The front cover of a rover's housing carries three hobby servos, a camera tower and the switches. Measure x from the middle, y rearward from the rover's middle, z from the housing's floor. Side panels, 129 mm apart inside, have top edges level at z 48 from y -83 to 6, then rising at 35° to z 92. Their M3 screws enter at y -72, z 37 and at y 45, z 58.

The servos (40 x 20 mm cases, lug holes 48 x 10 mm, 0.3 N m) have their shafts at y -54 and x 0 and ±52, 10 mm ahead of the cases' middles. The tower is screwed from below at x ±22, y -46 and -17. Grommets for an 11 mm hole and a 16 x 5 mm slot pass leads at (18, -31) and (9, -77). Two 6 mm switches, an 8 mm jack and two 3 mm lamps need places within reach. Yearly number: one.

Flat roof and slope become one sheet with a single bend in the valley, which also stiffens it. At 0.3 N m over lug holes 48 mm apart, a servo pulls with only 6 N, so 1.5 mm aluminium is ample.

The servos drop in from above through openings of 20.4 x 40.6 mm and rest on their lugs. The switches, jack and lamps go on the slope, where they face up and forward, clear of the servos.

Four tabs with clinch nuts fold down against the side panels; they are bent before the valley. The outer servos leave only 2.1 mm of sheet beside them, and the front tabs' relief slots run into their openings. These two narrow strips are held at their rear end only, which I accept, since the load goes through the lugs' screws. Powder coating covers the whole except the lamps' holes and the clinch nuts' holes and seats, which are masked: 0.07 mm of powder a side would narrow the lamps' holes from 3.1 to 2.96 mm, and the nuts must bite into bare metal. They are pressed in after coating.

CAD program (CadQuery, mm):

```python
"""Roof. The flat roof with its three servos, and the slope with the switches."""

import math
import cadquery as cq

M2, M2_5, M3, M4 = 2, 2.5, 3, 4
CLEAR = {M2: 2.4, M2_5: 2.9, M3: 3.4, M4: 4.5}
CLINCH_HOLE = 4.2
SHEET = 1.5
HOUSE_W = 132
INSIDE = HOUSE_W / 2 - SHEET
ROOF_FRONT, ROOF_H, VALLEY_Y, SLOPE, SLOPE_L = -82.5, 48, 6, 35, 76
TAB_W, TAB_RIM = 14, 7
ROOF_TAB = (-72, 11)
SLOPE_TAB = (38, 14)
SWITCH_BUSH = 6
JACK_BUSH = 8
SWITCHES_AT, JACK_AT, LAMPS_AT = [(43, 50), (-43, 50)], (47, 31), [(51.5, 43), (56.5, 43)]
SERVO_Y, SERVO_X = -54, 52
SERVO_L = 40
SERVO_W = 20
SERVO_AXIS = 10
SERVO_PITCHES = (10, 48)
SERVO_HOLES = [(s * SERVO_PITCHES[0] / 2, SERVO_AXIS + e * SERVO_PITCHES[1] / 2) for s in (1, -1) for e in (-1, 1)]
TOWER_SCREWS = [(s * 22, y) for s in (1, -1) for y in (-46, -17)]
MAST_WIRE_AT, MAST_WIRE_HOLE = (18, -31), 11  # its grommet passes a PH plug of 3 ways
SONAR_SLOT, SONAR_SLOT_SIZE = (9, -77), (16, 5)


def polar(radius, angle, start=(0, 0)):
    return start[0] + radius * math.cos(math.radians(angle)), start[1] + radius * math.sin(math.radians(angle))


ROOF_FACE = cq.Plane(origin=(0, 0, ROOF_H), xDir=(1, 0, 0), normal=(0, 0, 1))
SLOPE_FACE = cq.Plane(origin=(0, VALLEY_Y, ROOF_H), xDir=(1, 0, 0), normal=(0, *polar(1, SLOPE + 90)))
ROOF_TABS = [(ROOF_FACE, ROOF_TAB), (SLOPE_FACE, SLOPE_TAB)]


def bent_sheet(plane, outline, half_width, bends):
    """Sheet with the given outline, rounded at the (point, radius) pairs of its bend."""
    sheet = cq.Workplane(plane).polyline(outline).close().extrude(half_width, both=True)
    along = {"YZ": "|X", "XZ": "|Y"}[plane]
    for point, radius in bends:
        sheet = sheet.edges(along).edges(cq.selectors.NearestToPointSelector(point)).fillet(radius)
    return sheet


def side_tabs(depth):
    """The two tabs that a cover folds down for the side panels, and the reliefs that they stand in."""
    root = INSIDE - 2 * SHEET
    reliefs = (
        cq.Workplane("XY")
        .pushPoints([(INSIDE, 0), (-INSIDE, 0)])
        .rect(4 * SHEET, TAB_W)
        .extrude(-SHEET)
        .pushPoints([(s * INSIDE, e * (TAB_W + SHEET) / 2) for s in (1, -1) for e in (-1, 1)])
        .slot2D(7 * SHEET, SHEET)
        .extrude(-SHEET)
    )
    outline = [
        (INSIDE, -depth - TAB_RIM),
        (INSIDE, 0),
        (root - SHEET, 0),
        (root - SHEET, -SHEET),
        (INSIDE - SHEET, -SHEET),
        (INSIDE - SHEET, -depth - TAB_RIM),
    ]
    bends = [((INSIDE, 0, 0), 2 * SHEET), ((INSIDE - SHEET, 0, -SHEET), SHEET)]
    tabs = (
        bent_sheet("XZ", outline, TAB_W / 2, bends)
        .edges("|X")
        .edges("<Z")
        .fillet(3)
        .copyWorkplane(cq.Workplane("YZ", origin=(INSIDE, 0, -depth)))
        .hole(CLINCH_HOLE, SHEET)
        .mirror("YZ", union=True)
    )
    return reliefs, tabs


SERVOS_AT = [(x, SERVO_Y) for x in (0, SERVO_X, -SERVO_X)]
COVER_HALF = INSIDE - 0.2

slope_top = polar(SLOPE_L, SLOPE, (VALLEY_Y, ROOF_H))
valley_under = (VALLEY_Y + SHEET * math.tan(math.radians(SLOPE / 2)), ROOF_H - SHEET)
roof = bent_sheet(
    "YZ",
    [
        slope_top,
        (VALLEY_Y, ROOF_H),
        (ROOF_FRONT, ROOF_H),
        (ROOF_FRONT, ROOF_H - SHEET),
        valley_under,
        polar(SHEET, SLOPE - 90, slope_top),
    ],
    COVER_HALF,
    [((0, VALLEY_Y, ROOF_H), SHEET), ((0, *valley_under), 2 * SHEET)],
)

for face, (along, depth) in ROOF_TABS:
    reliefs, tabs = side_tabs(depth)
    place = cq.Location(face) * cq.Location((0, along, 0))
    roof = roof.cut(cq.Workplane(obj=reliefs.val().moved(place)))
    roof = roof.union(cq.Workplane(obj=tabs.val().moved(place)))

servo_windows = (
    cq.Workplane(ROOF_FACE)
    .pushPoints([(x, y + SERVO_AXIS) for x, y in SERVOS_AT])
    .rect(SERVO_W + 0.4, SERVO_L + 0.6)
    .extrude(-SHEET)
    .edges("|Z")
    .fillet(1)
)
roof = (
    roof.cut(servo_windows)
    .copyWorkplane(cq.Workplane(ROOF_FACE))
    .pushPoints([(x + dx, y + dy) for x, y in SERVOS_AT for dx, dy in SERVO_HOLES] + TOWER_SCREWS)
    .circle(CLEAR[M3] / 2)
    .pushPoints([MAST_WIRE_AT])
    .circle(MAST_WIRE_HOLE / 2)
    .pushPoints([SONAR_SLOT])
    .slot2D(*SONAR_SLOT_SIZE)
    .cutBlind(-SHEET)
)
roof = (
    roof.copyWorkplane(cq.Workplane(SLOPE_FACE))
    .pushPoints(SWITCHES_AT)
    .circle(SWITCH_BUSH / 2 + 0.1)
    .pushPoints([JACK_AT])
    .circle(JACK_BUSH / 2 + 0.1)
    .pushPoints(LAMPS_AT)
    .circle(1.55)
    .cutBlind(-SHEET)
)

result = roof
```
